- Leads sixteen cables and hoses, 587 mm² in all, up through the middle of a robot's turning base joint. It stands still while the turret turns round it by 170° each way, at 200°/s.
- Datum: the underside of the base's iron deck, heights upward. The deck is 20 mm thick with a 48 mm bore, and the tube goes in from below.
- A gearbox stands on the deck. Its output, fixed to the deck, has a 45.4 mm bore up to 57.5 mm; above that a hollow shaft of 48 mm bore spins at over 1,000 rpm.
- A lip seal for a 45 mm shaft, fixed in the turret, runs on it from 163 to 171 mm.
- A cable bridge crosses above and turns with the turret, its underside at 183 mm; the rubber grommet in it hangs down to 181.2 mm.
- Grease surrounds the tube between deck and seal and must not reach the cables.
- The cables should fill no more than half the bore, as they twist in it.
- 200 a year.

Half filling asks for 2 x 587 = 1,174 mm², or 38.7 mm across, so the bore is 39 mm. The seal sets the outside at 45 mm. That leaves a 3 mm wall, 0.2 mm of air to the gearbox's fixed output and 1.5 mm to the spinning shaft.

The tube is turned from thick-walled C45, because flange, spigot and seal track must share one axis; the track is then ground.

- A 76 mm flange, 5 mm thick, bears on the deck from below with four M5 screws.
- The spigot fits the 48 mm bore. Its groove is 2 mm deep for a 2.5 mm O-ring, a squeeze of 20%, which shuts off the grease.
- It ends 180 mm up, 9 mm past the seal, 3 mm under the bridge and 1.2 mm under its grommet.
- The nose tapers to 41.5 mm over its last 4 mm, to enter the seal. The tube comes from the grease side, against the lip, where a 45 mm shaft should start at 41.5 mm; a nose of 43.5 mm would be 2 mm too thick, and could turn the lip and let grease through. The taper still leaves 5 mm of full track past the seal. Both ends of the bore are chamfered for the cables.

CAD program (FreeCAD, mm):

```python
"""Base cable tube."""

import math
import FreeCAD as App
import Part
from FreeCAD import Vector


def polar(radius, angle):
    return radius * math.cos(math.radians(angle)), radius * math.sin(math.radians(angle))


def bolt_circle(diameter, count, first=0.0):
    return [Vector(*polar(diameter / 2, first + 360 * k / count), 0) for k in range(count)]


CLEARANCE = {3: 3.4, 4: 4.5, 5: 5.5, 6: 6.6, 8: 9, 10: 11, 12: 13.5, 16: 18}
PILOT_PLAY = 0.04
DECK_UNDER = 106
BASE_TUBE, BASE_TUBE_BORE, BASE_TUBE_FLANGE, BASE_TUBE_COLLAR, BASE_TUBE_TOP = 45, 39, 76, 5, 286
BASE_TUBE_SPIGOT, BASE_TUBE_PCD, BASE_TUBE_SEAT, TUBE_RING, TUBE_GROOVE = 48, 62, 10, (44, 2.5), (3, 6.5)
BASE_TUBE_NOSE = (41.5, 4)  # end diameter and length of the taper, which enters the seal against its lip


def turned(profile):
    """Revolves (diameter, height) corners about z."""
    points = [Vector(diameter / 2, 0, height) for diameter, height in profile]
    face = Part.Face(Part.makePolygon(points + points[:1]))
    return face.revolve(Vector(0, 0, 0), Vector(0, 0, 1), 360)


def drilled(places, diameter, depth):
    return [Part.makeCylinder(diameter / 2, depth, place - Vector(0, 0, depth)) for place in places]


def guide_tube(size, bore, flange, collar, spigot, seat, length, nose):
    """A cable tube's section, from the inner face of its flange; a lip seal slides on over its nose."""
    return [(bore + 2, -collar), (flange, -collar), (flange, 0), (spigot, 0), (spigot, seat - 0.5), (spigot - 1, seat), (size, seat), (size, length - nose[1]), (nose[0], length), (bore + 1, length), (bore, length - 0.5), (bore, 1 - collar)]


BASE_TUBE_SECTION = guide_tube(BASE_TUBE, BASE_TUBE_BORE, BASE_TUBE_FLANGE, BASE_TUBE_COLLAR, BASE_TUBE_SPIGOT - PILOT_PLAY, BASE_TUBE_SEAT, BASE_TUBE_TOP - DECK_UNDER, BASE_TUBE_NOSE)
BASE_TUBE_HOLES = bolt_circle(BASE_TUBE_PCD, 4, 45)

tube = turned(BASE_TUBE_SECTION)
groove = turned([(TUBE_RING[0], TUBE_GROOVE[0]), (BASE_TUBE_SPIGOT, TUBE_GROOVE[0]), (BASE_TUBE_SPIGOT, TUBE_GROOVE[1]), (TUBE_RING[0], TUBE_GROOVE[1])])
tube = tube.cut(groove)
tube = tube.cut(drilled(BASE_TUBE_HOLES, CLEARANCE[5], BASE_TUBE_COLLAR))

result = tube.removeSplitter()
Part.show(result)
```
